Holds the lid over a pool robot's debris basket. A thumb pushes it in to open; the closing lid must push it aside by itself.

Origin: centre of the button's opening, on the back face of its bezel; y outward, z up.

- Opening: 28 × 17 mm, corner radius 2.5; the bezel's front is at y = 6.6.
- Spring seat: face at y = -18, 2.5 mm thick, with two slots 3 × 8.4 mm at x = ±14.75, z = 0.
- Spring: 8 mm outside, 6.8 inside, 30 long when free, 0.4 N/mm, on the y axis.
- Lid, shut: a bar at y = -10.2 to -8, z = 9.1 to 12.5, under an eye 13 mm wide and open to z = 21. It comes down and inward, at 18° from the vertical, and may lie 0.5 mm to either side.
- Stroke: 4 mm inward.
- Load: 14 N upward from the bar, with the robot upside down and its basket full.
- Wet, chlorinated, gritty. 30,000 a year.

The button must slide without grease and catch a bar above its own body. I mould it in acetal as a cup, open at the back, with walls of about 2 mm. The spring sits inside over a 4 mm peg.

Ears 32 mm wide stop behind the bezel. Two rails run on through the slots in the spring seat, so a thumb at one edge does not cock the button. Its back meets the seat after 4 mm.

The hook rises from the top, and its 3 mm nose covers the whole thickness of the bar, with 0.2 mm between them. Its ramp stands 25° from the vertical, steep enough for the descending bar to push it back against about 4 to 5 N of spring. The nose narrows from 12 to 10.4 mm, so it finds the 13 mm eye when the lid lies to one side.

At 14 N the stem, 12 × 3.5 mm, bends with about 2 MPa. Two ribs inside the cup support the wall under it. A 1 mm ridge on the face gives the thumb a hold.

The part in CadQuery (millimetres):

```python
"""Latch button, drawn in the robot's coordinates: the brief's origin lies at (0, 165, 161.5), with the same axes."""

import math
import cadquery as cq

WALL, EASE = 2.5, 0.6  # EASE: the draft of ribs, bosses and bores
LATCH_TRAVEL = 4
BEZEL_BACK = 165
BUTTON_L, BUTTON_W, BUTTON_R, BUTTON_Z = 28, 17, 2.5, 161.5
BUTTON_FACE, BUTTON_BACK, BUTTON_EARS = 169.6, 151, 16
HOOK_Y, HOOK_Z, HOOK_W, HOOK_NOSE, HOOK_RAMP = 154.5, 174.2, 12, 3, 25  # low over the button's rails and steep, so that the lid pushes it aside
HOOK_TAPER = 15  # degrees on each side of its nose, which finds the lid's eye wherever the lid lies along its hinge
HOOK_TOP = HOOK_Z + 0.6 + (HOOK_NOSE + 0.3) / math.tan(math.radians(HOOK_RAMP))
SEAT_Y, RAIL_H = BUTTON_BACK - LATCH_TRAVEL, 8


def lean(height, draft):
    return abs(height) * math.tan(math.radians(draft))


def outline(inset):
    """The button's rounded outline, moved inward by inset."""
    return (
        cq.Sketch()
        .rect(BUTTON_W - 2 * inset, BUTTON_L - 2 * inset)
        .vertices()
        .fillet(BUTTON_R - inset)
    )


def forward(y, z=BUTTON_Z):
    """A workplane that faces +y, with its local x along z and its local y along x."""
    return cq.Workplane("ZX", origin=(0, y, z))


def backward(y, z=BUTTON_Z):
    """A workplane that faces -y, with its local x along x and its local y along z."""
    return cq.Workplane("XZ", origin=(0, y, z))


top = BUTTON_Z + BUTTON_W / 2 - 1

button = forward(BUTTON_BACK).placeSketch(outline(0.15)).extrude(BUTTON_FACE - BUTTON_BACK, taper=EASE)

# finger ridge
ridge = (
    forward(BUTTON_FACE - 0.5, BUTTON_Z + 4)
    .placeSketch(cq.Sketch().rect(2.4, 22).vertices().fillet(1))
    .extrude(1.5, taper=10)
)

# ears behind the bezel
ears = forward(BUTTON_BACK).rect(RAIL_H, 2 * BUTTON_EARS).extrude(BEZEL_BACK - BUTTON_BACK, taper=EASE)

# rails against cocking
rail_x = BUTTON_EARS - WALL / 2
rails = (
    backward(BUTTON_BACK)
    .pushPoints([(rail_x, 0), (-rail_x, 0)])
    .rect(WALL, RAIL_H)
    .extrude(BUTTON_BACK - SEAT_Y + 4, taper=EASE)
)

# the hook
hook_spread = 2 * lean(HOOK_Y - SEAT_Y, HOOK_TAPER)
hook = (
    cq.Workplane("YZ")
    .workplane(offset=-HOOK_W)
    .polyline([
        (HOOK_Y - 3.5, top),
        (HOOK_Y, top),
        (HOOK_Y, HOOK_Z),
        (HOOK_Y + HOOK_NOSE, HOOK_Z + 0.05),
        (HOOK_Y + HOOK_NOSE, HOOK_Z + 0.6),
        (HOOK_Y - 0.3, HOOK_TOP),
        (HOOK_Y - 3.5, HOOK_TOP),
    ])
    .close()
    .extrude(2 * HOOK_W)
    .intersect(forward(BUTTON_BACK, HOOK_Z).rect(40, HOOK_W).extrude(BUTTON_FACE - BUTTON_BACK, taper=EASE))
    .intersect(forward(SEAT_Y, HOOK_Z).rect(40, HOOK_W + hook_spread).extrude(BEZEL_BACK - SEAT_Y, taper=HOOK_TAPER))
)

cavity = (
    forward(BUTTON_BACK - 1)
    .placeSketch(outline(2.1))
    .extrude(BUTTON_FACE - BUTTON_BACK - 1, taper=EASE)
)

post = backward(BUTTON_FACE - 1.5).circle(4 / 2).extrude(4, taper=3)

# ribs under the hook
rib_x = HOOK_W / 2 - 0.4
ribs = (
    backward(BUTTON_FACE - 1.5)
    .pushPoints([(rib_x, 0), (-rib_x, 0)])
    .rect(1.4, 14.5)
    .extrude(BUTTON_FACE - 1.5 - BUTTON_BACK, taper=EASE)
)

result = (
    button.union(ridge)
    .union(ears)
    .union(rails)
    .union(hook)
    .cut(cavity)
    .union(post)
    .union(ribs)
)
```
